This is the floor of a small four-rotor aircraft. It clamps four separate arms, 6 mm thick, against a plate above them. Positions are in mm from the frame's centre, mirrored left and right, nose toward -y.

- M3 arm screws from below: (30.3, -45.4), (5.5, -37.5), (12, -22.7), (26.5, 39.3), (12, 28.8), (8, 57).
- Other M3 screws from below: (14.5, -92), (13, -67), (8, -55), (11, 87).
- Flight-board screws: 30.5 and 20 mm squares centred on y = 3.
- A screwdriver must reach video-transmitter screws on 20 to 30.5 mm squares centred on y = 60.
- A side panel's tab, 1.9 x 2.8 mm, enters at (13.5, 81.3).
- Motor thrust levers each arm's root down with up to 140 N at one inner screw. Screw heads are 5.7 mm across.
- Used outdoors. 1,500 a year. The shop can't cut carbon- or glass-fibre sheet.

The plate is flat and mostly holes, so I rout it from phenolic laminate, which needs no tooling at 1,500 a year.

It only has to spread the screw heads' load, because the threads are above the arms. At 140 N, a 5.7 mm head shears a 2 mm plate with 140 / (π × 5.7 × 2) = 4 MPa, so 2 mm is enough.

The outline follows the screws. It stays slim along the body and swells into four rounded lobes round the outer arm screws, so each arm is held outside the slim body. The nose runs on past the front screws to about y = -107, and the tail ends at 92.5.

Four slanted slots, 6 mm wide, run from the 20 mm square to the 30.5 mm one, so one opening per corner serves every transmitter pattern. The tab slots are 2.2 mm wide, for 0.3 mm of play. Two six-sided windows lie on the centre line. The lower outer edge has a 0.3 mm chamfer.

CAD program (CadQuery, mm):

```python
"""Bottom plate."""

import math
import cadquery as cq

BOTTOM_T = 2
M3_CLEAR = 3.2
EDGE = 0.3
FRONT_LOBE, REAR_LOBE = (30.3, -45.4), (26.5, 39.3)
FRONT_POST, REAR_POST, TAIL_POST = (12, -22.7), (12, 28.8), (11, 87)
FRONT_INNER, RIB_SCREW = (5.5, -37.5), (8, 57)
SPACER_AT = (8, -55)
CHEEK_REAR = (13, -67)
CHEEK_CHIN = (14.5, -92)
STACK_Y, STACK_SQUARES = 3, (30.5, 20)  # flight stack, M3
VIDEO_Y, VIDEO_M3, VIDEO_M2 = 60, 30.5, (25.5, 20)  # video transmitter
WAIST = 25.5
LOBES = [(44.5, -53.4, 8), (WAIST, -23, 4), (WAIST, 26.5, 4), (40.5, 46.5, 7)]
PLATE_END = 92.5
NOSE_EDGE = [(0, -107.5, 3), (19, -101.5, 2)]
BOTTOM_EDGE = [*NOSE_EDGE, (19, -80, 1), (17.5, -77, 2), (22.3, -67.5, 4), (22.3, -53.4, 2), *LOBES,
               (21.5, 46.5, 5), (21, 74, 6), (15.5, PLATE_END, 3)]
FLOOR_WINDOWS = [((0, -66), 22, 12), ((0, STACK_Y), 22, 11)]  # place, length, width
FLOOR_TABS = [(13.5, 81.3, 2.8)]
TAB_SLOT = 2.2


def both_sides(half):
    """A whole outline from its +x half."""
    return [*half, *[(-p[0], *p[1:]) for p in reversed(half) if p[0]]]


def pairs(*places):
    return [(side * x, y) for x, y in places for side in (1, -1)]


def square(size, y):
    return pairs((size / 2, y - size / 2), (size / 2, y + size / 2))


def profile(corners):
    """A closed outline through corners (u, v, radius), ready to extrude."""
    wire = cq.Wire.makePolygon([cq.Vector(u, v, 0) for u, v, _ in corners], close=True)
    for radius in sorted({c[2] for c in corners}):
        places = [c[:2] for c in corners if c[2] == radius]
        wire = wire.fillet2D(
            radius, [v for v in wire.Vertices() if any(math.dist((v.X, v.Y), p) < 1e-4 for p in places)])
    return cq.Workplane("XY").add(wire).toPending()


def lozenge(at, width, length, radius):
    """A six-sided window, pointed along its longer size."""
    point = 0.45 * min(width, length)
    w, l = width / 2, length / 2
    half = [(0, -l), (w, point - l), (w, l - point)] if length > width else [(point - w, -l), (w - point, -l), (w, 0)]
    return [(at[0] + s * u, at[1] + s * v, radius) for s in (1, -1) for u, v in half]


STACK_HOLES = [p for size in STACK_SQUARES for p in square(size, STACK_Y)]
ARM_SCREWS = pairs(FRONT_LOBE, FRONT_INNER, REAR_LOBE, RIB_SCREW)

plate = profile(both_sides(BOTTOM_EDGE)).extrude(BOTTOM_T).faces("<Z").edges().chamfer(EDGE)

for at, length, width in FLOOR_WINDOWS:
    plate = plate.cut(profile(lozenge(at, width, length, 2)).extrude(BOTTOM_T))

# driver's way to the video transmitter's screws
for inner, outer in zip(square(VIDEO_M2[1], VIDEO_Y), square(VIDEO_M3, VIDEO_Y)):
    middle = ((inner[0] + outer[0]) / 2, (inner[1] + outer[1]) / 2)
    angle = math.degrees(math.atan2(outer[1] - inner[1], outer[0] - inner[0]))
    plate = plate.cut(
        cq.Workplane("XY").pushPoints([middle]).slot2D(math.dist(inner, outer) + 6, 6, angle).extrude(BOTTOM_T))

for x, y, length in FLOOR_TABS:
    plate = plate.cut(
        cq.Workplane("XY").pushPoints(pairs((x, y))).slot2D(length + TAB_SLOT, TAB_SLOT, 90).extrude(BOTTOM_T))

plate = plate.cut(
    cq.Workplane("XY")
    .pushPoints([*ARM_SCREWS, *STACK_HOLES,
                 *pairs(FRONT_POST, REAR_POST, TAIL_POST, SPACER_AT, CHEEK_REAR, CHEEK_CHIN)])
    .circle(M3_CLEAR / 2)
    .extrude(BOTTOM_T)
)

result = plate
```
